Three copper angles, 30 x 30 x 5 mm and 136 mm long, lead a motor drawer's current of up to 100 A at 400 V through a steel wall, and need a holder that fixes and insulates them, with at least 8 mm of air between phases. They lie 40 mm apart in height and reach, from the wall's cable side, 78 mm into the drawer bay and 58 mm into the cable way; 64 mm into the bay a sprung contact 16 mm wide and 14 mm high slides on to each from the front, all three dragging with about 3 x 2 x 20 N x 0.3 = 36 N, and 45 mm into the cable way an M8 lug is bolted on with a socket from the front, where nobody can reach the nut. The wall's opening is 39 x 123 mm, a partition stands 30 mm behind the angles, holders repeat every 162.5 mm, and 3,000 are made a year. Once the cables are on, a separate cover slides over the terminals from the front, its foot under the holder's front screw, and keeps fingers off the live copper.

Holding three conductors in line, insulating them and gripping three nuts would take many loose pieces. At 3,000 a year one moulding does it all, in flame-retardant nylon with 30 % glass, injected round the copper. A 4 mm peg of nylon fills a hole in each angle, so none can slide lengthwise.

A flange 4 mm thick lies on the cable side of the wall and takes two screws. In the bay each angle has its own shroud, with a window of 24 x 15.6 mm for the contact.

In the cable way each lug lies in its own tunnel. The webs between tunnels are 4 mm at the root and thin to about 2.5 mm at the mouth, as the draft lets the core out. A 20 mm hole in front admits the socket. Behind, two ribs stand 13.5 mm apart at the bolt and keep the 13 mm nut from turning.

The model, in FreeCAD:

```python
"""Stub holder. Moulded round three stubs and through a hole in each, and screwed to the cable wall. In the bay each stub lies in a shroud with a window for its contact.
In the cable way each lug has a tunnel of its own, with a hole in front for the socket and two ribs behind that hold the nut.
X runs from the bay to the cable way, with the wall's cable side at x = 590.38; Y runs to the rear, and Z up from the middle of the middle stub's level leg."""

import math
import FreeCAD as App
import Part
from FreeCAD import Vector

PANEL_T = 1.52
WALL_T = 1.9
SCREW_HOLE = 5.5
POST_W = 40
INNER_L = POST_W + PANEL_T
MARGIN = 15
FRONT_W = 600
BAY_MIDDLE = MARGIN + FRONT_W / 2
BAY_R = 2 * BAY_MIDDLE - INNER_L
WALL_OUT = BAY_R + WALL_T
OUT_X = 528
OUT_PITCH = 40
CONTACT_H = 20
LEAF_H = 16
LEAF_Z = (LEAF_H - CONTACT_H) / 2
STUB_XS = (512, 648)
STUB_YS = (355, 385)
STUB_TOP = 27.5
STUB_KEY = 4
LUG_AT = (635, 13.5)
STUB_ZS = (-OUT_PITCH, 0, OUT_PITCH)
STUB_KEY_AT = (570, 17)
HOLDER_XS, HOLDER_YS, HOLDER_WALL, HOLDER_WEB, HOLDER_FLANGE, HOLDER_DRAFT = (509, 675), (350, 406), 3, 4, 4, 0.55
HOLDER_SCREWS, POCKET, LUG_ROOM, SOCKET_HOLE, NUT_SLOT = ((336, 60), (385, -63)), (24, 17.6), (-9.2, 26.8), 20, 12.7
BAR_T = 5
BAR_NOSE = (1.3, 5)  # the bevels on which the drawers' contacts open


def prism(ys, zs, start, end, draft=0):
    """A block along X from start to end; with draft it narrows toward the end."""
    inset = abs(end - start) * math.tan(math.radians(draft))
    (x1, a), (x2, b) = sorted([(start, 0), (end, inset)])
    # the wedge tapers along its own Y, which is then turned to X
    wedge = Part.makeWedge(zs[0] + a, x1, ys[0] + a, ys[0] + b, zs[0] + b,
                           zs[1] - a, x2, ys[1] - a, ys[1] - b, zs[1] - b)
    return wedge.rotated(Vector(0, 0, 0), Vector(1, 1, 1), 240)


def pattern(shape):
    """One copy for each stub."""
    return [shape.translated(Vector(0, 0, z)) for z in STUB_ZS]


def about(size, middle=0):
    return middle - size / 2, middle + size / 2


SHROUD_BACK = STUB_YS[1] + HOLDER_WALL + 0.5
SHROUD_ZS = (-OUT_PITCH - POCKET[1] / 2 - HOLDER_WALL, OUT_PITCH + STUB_TOP + HOLDER_WALL + 0.5)
HOLDER_SEAT, TUNNEL_ZS = WALL_OUT + HOLDER_FLANGE, (STUB_ZS[0] + LUG_ROOM[0] - HOLDER_WEB, STUB_ZS[-1] + LUG_ROOM[1] + HOLDER_WEB)


def stub_section():
    """(y, z) of the drawn angle: the contact grips its level leg, and the cable lug lies on the upright one."""
    (front, back), half, (bevel, nose) = STUB_YS, BAR_T / 2, BAR_NOSE
    return [(front, bevel - half), (front + nose, -half), (back, -half), (back, STUB_TOP), (back - BAR_T, STUB_TOP), (back - BAR_T, half), (front + nose, half), (front, half - bevel)]


def holder_cores():
    """The rooms inside a stub holder: each lug's tunnel, less the two ribs for its nut, and each contact's shroud."""
    (front, rear), seat = HOLDER_YS, HOLDER_SEAT
    room = prism((front + HOLDER_WALL, rear - HOLDER_WEB), LUG_ROOM, seat, HOLDER_XS[1], -HOLDER_DRAFT)
    for side in (-1, 1):
        rib_zs = about(HOLDER_WALL, LUG_AT[1] + side * (NUT_SLOT + HOLDER_WALL) / 2)
        room = room.cut(prism((STUB_YS[1] + 2, rear), rib_zs, seat, HOLDER_XS[1], HOLDER_DRAFT))
    pocket = prism((front + HOLDER_WALL, STUB_YS[1] - 0.2), about(POCKET[1]), seat, STUB_XS[0], HOLDER_DRAFT)
    return pattern(room) + pattern(pocket)


def holder_windows(start):
    """Through its front wall, for the contacts and for a socket on each lug's bolt."""
    depth = STUB_YS[0] - 0.5 - start
    width, height = POCKET[0], POCKET[1] - 2
    window = Part.makeBox(width, depth, height, Vector(OUT_X + LEAF_Z - width / 2, start, -height / 2))
    window = window.makeFillet(1, [e for e in window.Edges if e.BoundBox.YLength > depth / 2])
    socket = Part.makeCylinder(SOCKET_HOLE / 2, depth, Vector(LUG_AT[0], start, LUG_AT[1]), Vector(0, 1, 0))
    return pattern(window) + pattern(socket)


def flange_outline(x, inset=0):
    """The flange's edge at x: a rounded plate with a tongue for each screw."""
    y1, y2 = HOLDER_YS[0] - 2, HOLDER_YS[1] + 1
    z1, z2 = SHROUD_ZS[0] - 3, TUNNEL_ZS[1] + 2
    (side_y, side_z), (low_y, low_z) = HOLDER_SCREWS
    r, tongue = 2, 8

    def turn(y, z, radius, first, last):
        angles = [math.radians(a) for a in (first, (first + last) / 2, last)]
        return [Vector(x, y + (radius - inset) * math.cos(a), z + (radius - inset) * math.sin(a)) for a in angles]

    path = [
        turn(y1 + r, z1 + r, r, 180, 270),
        [Vector(x, low_y - tongue + inset, z1 + inset)],
        turn(low_y, low_z, tongue, 180, 360),
        [Vector(x, low_y + tongue - inset, z1 + inset)],
        turn(y2 - r, z1 + r, r, 270, 360),
        turn(y2 - r, z2 - r, r, 0, 90),
        turn(y1 + r, z2 - r, r, 90, 180),
        [Vector(x, y1 + inset, side_z + tongue - inset)],
        turn(side_y, side_z, tongue, 90, 270),
        [Vector(x, y1 + inset, side_z - tongue + inset)],
    ]
    edges = []
    for previous, step in zip(path[-1:] + path[:-1], path):
        edges.append(Part.LineSegment(previous[-1], step[0]).toShape())
        if len(step) == 3:
            edges.append(Part.Arc(*step).toShape())
    return Part.Wire(edges)


(start, end), (front, rear), wall = HOLDER_XS, HOLDER_YS, HOLDER_WALL
tunnels, leg, seat = TUNNEL_ZS, STUB_YS[1] - BAR_T, HOLDER_SEAT

flange_inset = HOLDER_FLANGE * math.tan(math.radians(1))
flange = Part.makeLoft([flange_outline(WALL_OUT), flange_outline(seat, flange_inset)], True, True)
shroud = prism((leg - wall - 0.5, SHROUD_BACK), SHROUD_ZS, WALL_OUT, start, HOLDER_DRAFT)
contact_shroud = prism((front, leg), about(POCKET[1] + 2 * wall), WALL_OUT, start, HOLDER_DRAFT)
tunnel_block = prism((front - 0.5, rear), tunnels, seat, end, HOLDER_DRAFT)
holder = flange.multiFuse([shroud, tunnel_block] + pattern(contact_shroud)).removeSplitter()

for core in holder_cores() + holder_windows(front - wall):
    holder = holder.cut(core)
for y, z in HOLDER_SCREWS:
    holder = holder.cut(Part.makeCylinder(SCREW_HOLE / 2, HOLDER_FLANGE, Vector(WALL_OUT, y, z), Vector(1, 0, 0)))

points = [Vector(STUB_XS[0], y, z) for y, z in stub_section()]
stub = Part.Face(Part.makePolygon(points + points[:1])).extrude(Vector(STUB_XS[1] - STUB_XS[0], 0, 0))
for shape in pattern(stub):
    holder = holder.cut(shape)

key = Part.makeCylinder(STUB_KEY / 2, BAR_T, Vector(STUB_KEY_AT[0], leg, STUB_KEY_AT[1]), Vector(0, 1, 0))
holder = holder.multiFuse(pattern(key)).removeSplitter()

result = holder
Part.show(result)
```
